Behind the front bearing of a servo motor, something must keep the outer ring from moving back when a pinion is pushed on the shaft with 300 N. The ring is 47 mm outside and its face is 40.6 mm inside, with a thin shim on it level with the end of the bearing's hub; four M4 screws on a 60 mm circle at 45° come through that hub from the far side, and a 26 mm shaft turns in the middle. Live windings begin 7.8 mm behind the hub's end, and 10,000 motors a year each take one.

The screws arrive from the far side, so this plate has to be their nut. Mild steel 4.76 mm thick gives an M4 thread nearly seven turns and still leaves 3 mm to the windings. Loose nuts would be four more parts to hold while the screws are driven.

The 41 mm bore lets the plate lap the outer ring by 3 mm all round, and stays clear of the bearing's seal and the shaft. The outline is a 56 mm square with 7 mm corners, which puts metal round the four screws and little elsewhere.

It is blanked flat, then drilled and tapped. Zinc plating keeps it from rusting. Against 300 N, four M4 screws at about 3 kN each have ample grip.

The model, in build123d:

```python
"""Bearing retainer."""

import math
from build123d import *

RETAINER_CIRCLE = 60
RETAINER_SIDE, RETAINER_R, RETAINER_BORE, RETAINER_THICK = 56, 7, 41, 4.76


def polar(radius, angle):
    return radius * math.cos(math.radians(angle)), radius * math.sin(math.radians(angle))


def circle_of(diameter, count, start=0):
    return [polar(diameter / 2, start + 360 * k / count) for k in range(count)]


RETAINER_HOLES = circle_of(RETAINER_CIRCLE, 4, 45)

with BuildPart() as retainer:
    with BuildSketch():
        RectangleRounded(RETAINER_SIDE, RETAINER_SIDE, RETAINER_R)
        Circle(RETAINER_BORE / 2, mode=Mode.SUBTRACT)
    extrude(amount=RETAINER_THICK)
    with Locations(*RETAINER_HOLES):
        Hole(4 / 2)

result = retainer.part
```
